This is the structure of a robot's outer arm. Datum: elbow axis, and the joint face under the arm; x runs to the tool shaft, at 350 mm.

- Elbow, from below: bearing 100 mm in diameter, seat at 7.2; clamp ring on eight M4, radius 56.
- Elbow, from above: gear ring 85 mm in diameter, seat at 32.8, twelve M4 at radius 37.5; motor flange at 50, six M4 at radius 50.5. A 63 mm gear cup turns between them.
- Tool shaft: nut 56 mm in diameter, flanged from below, six M4 at radius 32. Its belt is 74 mm across, between 22 and 48.
- Countershaft at x 245: a 79 mm wheel turns down to 7.5.
- Motor plates: at x 100, face at 34, M4 at ±20, ±43; at x 186, face at 50, M4 at −24 and +12, ±42.5. Both shed heat here.
- Also on the top face: countershaft housing, M4 at −28, ±43 and +30.5, ±40.5 from its shaft; nut carrier, M4 at −30 and −58, ±39.5 from the tool shaft, with 5 mm dowels at −44, ±39.5; cover, M4 at x 51, ±66 and x 284, ±55.5, and its hatch at x 10, −68; earth screw, M4 at x 146, −44.
- Cam screws that set the belts, M4: at −18, ±44 from the countershaft, and at 0, ±43 under the lower motor plate.
- Also from below: two M8 stop bolts for the elbow at radius 78, 19° to each side of x; shaft guard, M3 at x 308, ±18; valve bracket, M4 at x 140 and 160, −28; a tail to x −96 under the cover, its underside at 6, with a steel band on M4 at x −57 and −76, ±37.
- Push of 150 N at the shaft.
- 1,200 yearly.

Belts and pulleys have to be fitted from above, so the frame is an open tray, 50 mm high, with 6 mm walls and floor. The wheel leaves 1.5 mm over that floor. The nose has a radius of 46 mm: 37 for the belt, about 2 of clearance, and the wall with its draft.

Strength is no issue. The push bends the tray with about 43 N m where it leaves the elbow, and two walls and a floor give roughly 6 MPa there.

At this volume I cast it in A356 in a gravity die, upside down and parted at the top face, with 2° of draft in the pockets. Bosses for the top screws grow out of the walls. Two ledges carry the lower motor plate and lead its heat away. The nose has a 16 mm thick pad for the nut's seat and threads. Cast faces carry 1.5 mm for milling from both sides, and the casting is painted.

CAD program (FreeCAD, mm):

```python
"""Outer arm frame."""

import math
import FreeCAD as App
import Part
from FreeCAD import Vector

OUTER_LINK = 350
PITCH = {3: 0.5, 4: 0.7, 5: 0.8, 6: 1, 8: 1.25}
TAP_DRILL = {3: 2.5, 4: 3.3, 5: 4.2, 6: 5, 8: 6.8}
STOCK, DRAFT, CORE_DRAFT = 1.5, 1.5, 2  # on castings
DOWEL_D = 5
TIGHT = 0.02


def polar(radius, angle):
    return radius * math.cos(math.radians(angle)), radius * math.sin(math.radians(angle))


def circle_of(radius, count, start=0):
    return [polar(radius, start + 360 * k / count) for k in range(count)]


def both_sides(*points):
    return [(x, side * y) for x, y in points for side in (1, -1)]


def shifted(points, dx):
    return [(x + dx, y) for x, y in points]


J2_GEAR_OD, J2_GEAR_DROP, J2_GEAR_SCREWS = 85, 21.8, circle_of(37.5, 12)
J2_BEARING = (70, 100, 13)
SHIM = 0.2  # one against each ring of the elbow's bearing, picked so that the ring is nipped by 0.02 when the joint faces meet
HUB_SHOULDER = 4
Z_RING = 405
RING_T = 9
RING_LIP = 3
J2_LIP_R = 45
Z_FRAME = Z_RING + RING_T
Z_J2_BEARING = Z_RING + RING_LIP
Z_J2_CUP = Z_J2_BEARING + J2_BEARING[2] + HUB_SHOULDER
Z_J2_SPLINE = Z_J2_CUP + J2_GEAR_DROP
FRAME_H = 50
RING_SCREWS, J2_FLANGE_CIRCLE = circle_of(56, 8, 22.5), circle_of(50.5, 6)
J2_STOP_R = 78
GT3, GT5 = 3, 5  # belt pitches


def belt_drive(pitch, small, large, teeth):
    """The centre distance that a belt of so many teeth gives a two-pulley drive."""
    r1, r2 = (n * pitch / (2 * math.pi) for n in (small, large))
    centres = teeth * pitch / 2
    for _ in range(30):
        lean = math.asin((r2 - r1) / centres)
        centres = (teeth * pitch - r1 * (math.pi - 2 * lean) - r2 * (math.pi + 2 * lean)) / (2 * math.cos(lean))
    return centres


LIFT_BELT, FIRST_BELT, SECOND_BELT = belt_drive(GT3, 44, 55, 159), belt_drive(GT3, 19, 80, 148), belt_drive(GT5, 15, 45, 73)
X_J3_MOTOR = OUTER_LINK - LIFT_BELT
X_COUNTER = OUTER_LINK - SECOND_BELT
X_J4_MOTOR = X_COUNTER - FIRST_BELT
NUT_D = 56
NUT_SCREWS = circle_of(32, 6, 30)
J4_CAMS, COUNTER_CAMS = both_sides((0, 43)), both_sides((-18, 44))
CARRIER_SCREWS, CARRIER_DOWELS = both_sides((-30, 39.5), (-58, 39.5)), both_sides((-44, 39.5))
J3_PLATE_SCREWS = both_sides((-24, 42.5), (12, 42.5))
Z_J4_PLATE = Z_FRAME + 34
J4_PLATE_SCREWS = both_sides((20, 43), (-20, 43))
LEDGE_L, LEDGE_Y, LEDGE_SEAT_Y, LEDGE_SEAT_W = 55, 36.5, 40.7, 15.875
COUNTER_SCREWS = both_sides((-28, 43), (30.5, 40.5))
HEEL_R, NOSE_R = 62, 46
TAIL_L, TAIL_HALF, TAIL_R, TAIL_LOW = 96, 44, 25, 6
FRAME_WALL, FRAME_FLOOR, GEAR_BOSS_R, CUP_ROOM_R, BOSS_R, NOSE_PAD_X, NOSE_PAD_H, TAIL_FLOOR = 6, 6, 58, 33, 5, 294, 16, 19
BLUNT = 4.5  # radius in the corners of the pockets
LUGS = both_sides((51, 66), (284, 55.5))
LUG_R = 6.5
LUG_BOSS_H = 20
HATCH_LUG = (10, -68)
J2_STOPS, STOP_BOSS_R, STOP_BOSS_H, FRAME_EARTH = both_sides(polar(J2_STOP_R, 19)), 10, 22, [(146, -44)]
GUARD_SCREWS = both_sides((-42, 18))
BAND_SCREWS = both_sides((-57, 37), (-76, 37))
BRACKET_X = 150
BRACKET_SCREWS = [(-10, -28), (10, -28)]
SEAM_SCREWS = shifted(J3_PLATE_SCREWS, X_J3_MOTOR) + shifted(COUNTER_SCREWS + COUNTER_CAMS, X_COUNTER) + shifted(CARRIER_SCREWS, OUTER_LINK) + FRAME_EARTH
SEAM_DOWELS = shifted(CARRIER_DOWELS, OUTER_LINK)
# kind, size, at, face, way, depth
FRAME_HOLES = [("tap", 4, J2_FLANGE_CIRCLE + LUGS + [HATCH_LUG], FRAME_H, -1, 9.5), ("tap", 4, SEAM_SCREWS, FRAME_H, -1, 12.5), ("dowel", DOWEL_D - TIGHT, SEAM_DOWELS, FRAME_H, -1, 7),
               ("tap", 4, J2_GEAR_SCREWS, Z_J2_SPLINE - Z_FRAME, -1, 11.2), ("tap", 4, shifted(J4_PLATE_SCREWS + J4_CAMS, X_J4_MOTOR), Z_J4_PLATE - Z_FRAME, -1, 12.5),
               ("tap", 4, RING_SCREWS, 0, 1, 9), ("nut", 4, shifted(NUT_SCREWS, OUTER_LINK), 0, 1, NOSE_PAD_H), ("tap", 8, J2_STOPS, 0, 1, 14),
               ("tap", 3, shifted(GUARD_SCREWS, OUTER_LINK), 0, 1, 6.5), ("nut", 4, shifted(BRACKET_SCREWS, BRACKET_X), 0, 1, FRAME_FLOOR), ("tap", 4, BAND_SCREWS, TAIL_LOW, 1, 7.7)]


def turned(section):
    points = [Vector(r, 0, z) for r, z in section]
    return Part.Face(Part.makePolygon(points + points[:1])).revolve(Vector(0, 0, 0), Vector(0, 0, 1), 360)


def hole_tools(table):
    """What the drills, taps and reamers of a table of holes take away."""
    tools = []
    for kind, size, at, face, way, depth in table:
        r = size / 2
        wall = [(0, 0), (r, 0), (r, depth)]
        if kind == "nut":
            wall += [(0, depth)]
        else:
            core = (TAP_DRILL[size] if kind == "tap" else round(size - 0.2, 1)) / 2
            deep = depth + (3 * PITCH[size] if kind == "tap" else 1.5)
            wall += [(core, depth), (core, deep), (0, deep + core / math.tan(math.radians(59)))]
        tool = turned([(radius, way * z) for radius, z in wall])
        tools += [tool.translated(Vector(x, y, face)) for x, y in at]
    return tools


def drafted(radius, start, end, draft, x=0, y=0):
    """A round boss that has this radius at start and narrows upward to end."""
    small = radius - (end - start) * math.tan(math.radians(draft))
    return Part.makeCone(radius, small, end - start, Vector(x, y, start))


def seat(radius, mouth, floor, x=0):
    """A bored seat with a lead-in at its mouth."""
    lead = math.copysign(0.5, floor - mouth)
    return turned([(0, mouth), (radius + 0.5, mouth), (radius, mouth + lead), (radius, floor), (0, floor)]).translated(Vector(x, 0, 0))


def line(start, end):
    return Part.LineSegment(start, end).toShape()


def arc(start, middle, end):
    return Part.Arc(start, middle, end).toShape()


def slot(start, end, radius):
    along = (end - start).normalize()
    side, tip = Vector(-along.y, along.x, 0) * radius, along * radius
    return Part.Wire([line(start - side, end - side), arc(end - side, end + tip, end + side),
                      line(end + side, start + side), arc(start + side, start - tip, start - side)])


def rounded(x, y, length, width, radius):
    """A rectangle about x, y with round corners."""
    x0, x1, y0, y1 = x - length / 2, x + length / 2, y - width / 2, y + width / 2
    r, k = radius, radius * (1 - math.sqrt(0.5))
    return Part.Wire([
        line(Vector(x0 + r, y0, 0), Vector(x1 - r, y0, 0)),
        arc(Vector(x1 - r, y0, 0), Vector(x1 - k, y0 + k, 0), Vector(x1, y0 + r, 0)),
        line(Vector(x1, y0 + r, 0), Vector(x1, y1 - r, 0)),
        arc(Vector(x1, y1 - r, 0), Vector(x1 - k, y1 - k, 0), Vector(x1 - r, y1, 0)),
        line(Vector(x1 - r, y1, 0), Vector(x0 + r, y1, 0)),
        arc(Vector(x0 + r, y1, 0), Vector(x0 + k, y1 - k, 0), Vector(x0, y1 - r, 0)),
        line(Vector(x0, y1 - r, 0), Vector(x0, y0 + r, 0)),
        arc(Vector(x0, y0 + r, 0), Vector(x0 + k, y0 + k, 0), Vector(x0 + r, y0, 0)),
    ])


def disc(radius):
    return Part.Face(Part.Wire([Part.makeCircle(radius)]))


def arm_plan(inset=0):
    """The outer arm from above: two rounds and their tangents."""
    heel, nose = HEEL_R - inset, NOSE_R - inset
    lean = math.degrees(math.acos((HEEL_R - NOSE_R) / OUTER_LINK))
    (ax, ay), (bx, by) = polar(heel, lean), polar(nose, lean)
    a1, a2 = Vector(ax, ay, 0), Vector(ax, -ay, 0)
    b1, b2 = Vector(OUTER_LINK + bx, by, 0), Vector(OUTER_LINK + bx, -by, 0)
    return Part.Wire([arc(a1, Vector(-heel, 0, 0), a2), line(a2, b2),
                      arc(b2, Vector(OUTER_LINK + nose, 0, 0), b1), line(b1, a1)])


def tail_plan(inset=0):
    """The tail from above; its front end is lost in the heel."""
    return rounded(-TAIL_L / 2, 0, TAIL_L - 2 * inset, 2 * (TAIL_HALF - inset), TAIL_R - inset)


def tapered(plan, start, end, draft):
    """A plan that stands at height start and narrows toward end."""
    inset = abs(end - start) * math.tan(math.radians(draft))
    return Part.makeLoft([plan(0).translated(Vector(0, 0, start)), plan(inset).translated(Vector(0, 0, end))], True, True)


def boss_plan(x, y, radius):
    """A boss in the tray, from its screw out into the wall."""
    return slot(Vector(x, y, 0), Vector(x, y + math.copysign(20, y), 0), radius)


def ledge_plan(x, y, inset=0):
    """A ledge under the J4 motor's plate, from the wall inward."""
    return rounded(x, y, LEDGE_L - 2 * inset, LEDGE_L / 2 - 2 * inset, BOSS_R + 1.5 - inset)


def blunted(core, inset=0):
    """The outline of a pocket with round corners, grown from its core."""
    return core.makeOffset2D(BLUNT - inset).Faces[0].OuterWire


def frame_pockets():
    """The tray that holds the drives and the pocket in the tail, both open above."""
    top = FRAME_H + STOCK
    gear_boss = disc(GEAR_BOSS_R + BLUNT).rotated(Vector(0, 0, 0), Vector(0, 0, 1), 180)  # seam away from the tray
    bosses = [Part.Face(boss_plan(x, y, BOSS_R + BLUNT)) for x, y in SEAM_SCREWS + SEAM_DOWELS]
    core = Part.Face(arm_plan(FRAME_WALL + BLUNT)).cut([gear_boss] + bosses).Faces[0]
    core_rear = Part.Face(tail_plan(FRAME_WALL + BLUNT)).cut(disc(GEAR_BOSS_R - 2 + BLUNT)).Faces[0]

    tray = tapered(lambda inset: blunted(core, inset), top, FRAME_FLOOR, CORE_DRAFT)
    tray = tray.makeFillet(2, [e for e in tray.Edges if e.CenterOfMass.z < FRAME_FLOOR + 0.1])

    slope = NOSE_PAD_H * math.tan(math.radians(5))
    far = NOSE_PAD_X + OUTER_LINK
    pad = Part.Face(Part.makePolygon([
        Vector(NOSE_PAD_X, -HEEL_R, 0), Vector(far, -HEEL_R, 0), Vector(far, -HEEL_R, NOSE_PAD_H),
        Vector(NOSE_PAD_X + slope, -HEEL_R, NOSE_PAD_H), Vector(NOSE_PAD_X, -HEEL_R, 0),
    ])).extrude(Vector(0, 2 * HEEL_R, 0))
    stops = [drafted(STOP_BOSS_R, 0, STOP_BOSS_H, 3, x, y) for x, y in J2_STOPS]
    ledges = [tapered(lambda inset: ledge_plan(x, y, inset), 0, Z_J4_PLATE - Z_FRAME + STOCK, CORE_DRAFT)
              for x, y in both_sides((X_J4_MOTOR, LEDGE_Y + LEDGE_L / 4))]
    tray = tray.cut([pad] + stops + ledges)
    return [tray, tapered(lambda inset: blunted(core_rear, inset), top, TAIL_FLOOR, CORE_DRAFT)]


BEARING_DEPTH = Z_J2_BEARING + J2_BEARING[2] + SHIM - Z_FRAME
BEARING_RELIEF = BEARING_DEPTH + HUB_SHOULDER + 2


def lug_plan(x, y, radius=LUG_R, reach=6):
    """A lug at the seam, from its screw back into the wall."""
    return slot(Vector(x, y, 0), Vector(x, y - math.copysign(reach, y), 0), radius)


def frame_outside():
    top = FRAME_H + STOCK
    body = tapered(arm_plan, top, -STOCK, DRAFT)
    tail = tapered(tail_plan, top, TAIL_LOW, DRAFT)
    lugs = [tapered(lambda inset: lug_plan(x, y, LUG_R - inset), top, FRAME_H - LUG_BOSS_H, 6) for x, y in LUGS + [HATCH_LUG]]
    return body.fuse([tail] + lugs).removeSplitter()


spline, ledges = Z_J2_SPLINE - Z_FRAME, Z_J4_PLATE - Z_FRAME
frame = frame_outside().common(Part.makeBox(600, 200, FRAME_H, Vector(-150, -100, 0)))
for pocket in frame_pockets():
    frame = frame.cut(pocket)
frame = frame.cut([seat(J2_GEAR_OD / 2, FRAME_H, spline), Part.makeCylinder(CUP_ROOM_R, spline), seat(J2_BEARING[1] / 2, 0, BEARING_DEPTH),
                   Part.makeCylinder(J2_LIP_R, BEARING_RELIEF), seat(NUT_D / 2, 0, NOSE_PAD_H + 1, OUTER_LINK)])
# the seats of the J4 motor's plate
frame = frame.cut([Part.Face(slot(Vector(x - LEDGE_L / 2, y, ledges), Vector(x + LEDGE_L / 2, y, ledges), LEDGE_SEAT_W / 2)).extrude(Vector(0, 0, STOCK))
                   for x, y in both_sides((X_J4_MOTOR, LEDGE_SEAT_Y))])
frame = frame.cut(hole_tools(FRAME_HOLES))

result = frame.removeSplitter()
Part.show(result)
```
